Design the lever by which any of three sprung pins works one alarm switch in a 1,000 V DC surge protector. Datum: pivot axis along y, middle pole at y = 0, z up, mm.

- Pins: axes at x = 20.9, y = -20.9, -3.1 and 14.7. Necks are 3 across; the 5.7 flanges lie at z = -1 and rise 1.8 with at least 0.9 N.
- Switch: plunger at x = -12.8, y = 0, top at z = -0.5, 0.7 N, pressed by 0.5 or more. Its body reaches z = -1.5 from x = -15.7 to -9.9.
- Pivot: open slots 2 wide, bottom at z = -1, from y = 22.65 to 25.1 on both sides.
- Live clips: x = 4 to 11.6, centred on y = -16.8, 1 and 18.8, each ±2.5.
- Ribs: x = 5.3 to 10.3, y = ±10.2 to ±11.6.
- Ceiling: z = 3.1, but 1.15 over the pivot (x = ±0.6).

Air is -40 to 80 °C. 60,000 a year.

One lever must reach three pins and a switch while live clips stand up through its plane. It therefore becomes a flat ladder, 2 mm thick. It must insulate and stay stiff when warm, so it is moulded in PBT-GF30 V0.

Two rungs, 3.75 mm wide, pass between the clips and the ribs with at least 1.3 mm to spare. They carry a 5 mm wide bar whose edge lies 19.2 mm out. That is 0.2 mm clear of the pins' necks and about 1.1 mm over their flanges.

As the bar tilts, it bears on a flange's near edge, 18 mm out. The switch's 0.7 N at 12.8 mm asks 0.7 x 12.8 / 18 = 0.5 N of a pin, which has 0.9 N. The pin's 1.8 mm lowers the tail by 1.8 x 12.8 / 18 = 1.3 mm. The tail's step stands 0.3 mm over the plunger and the axle's play costs up to 0.3 mm, so about 0.7 mm of stroke remains.

Studs of 1.8 mm turn in the 2 mm slots. Pins and plunger push up, and the low ceiling over the axle takes that. Everything is open along one pull, so two plain mould halves do.

CAD program (build123d, mm):

```python
"""Signal rocker. A ladder that passes between the live clips: the pins lift its bar, and its tail presses the switch."""

from build123d import *

PLAY = 0.1
RAIL_H = 7.5
PITCH = 17.8
SIDE = 1.5 * PITCH
SIDE_WALL = 1.35
DECK_Z = RAIL_H + 1.8
FLOOR_Y = SIDE - SIDE_WALL - 0.2
BAR_W = 7.5
PIN_X = 1.7
PIN_D = 2.4
PIVOT_X, PIVOT_Z, ROCKER_T, STUD_D, CRADLE_Y = -19.2, 17.3, 2, 1.8, 22.6
SWITCH_X = -32
SWITCH_H = 6.5
PLUNGER_H = 1


def rect(u0, u1, v0, v1, mode=Mode.ADD):
    """A rectangle in the open sketch, by its edges."""
    with Locations(((u0 + u1) / 2, (v0 + v1) / 2)):
        Rectangle(abs(u1 - u0), abs(v1 - v0), mode=mode)


edge, half = PIN_X - PIN_D / 2 - 0.5 - PIVOT_X, CRADLE_Y - PLAY
with BuildPart() as rocker:
    with BuildSketch():
        rect(-1, 1, -half, half)
        rect(edge - 5, edge, -half, half)
        rect(SWITCH_X - 1 - PIVOT_X, 0, -2.5, 2.5)
        for side in (-1, 1):
            rect(0, edge, side * (BAR_W / 2 + 1.4), side * PITCH / 2)
    extrude(amount=ROCKER_T / 2, both=True)
    Cylinder(STUD_D / 2, 2 * FLOOR_Y - 1, rotation=(90, 0, 0))
    # The tail's step clears the plunger by 0.3
    with BuildSketch(Plane.XZ):
        rect(SWITCH_X - 2 - PIVOT_X, SWITCH_X + 3.7 - PIVOT_X, -ROCKER_T, DECK_Z + SWITCH_H + PLUNGER_H + 0.3 - PIVOT_Z)
    extrude(amount=3, both=True, mode=Mode.SUBTRACT)

result = rocker.part
```
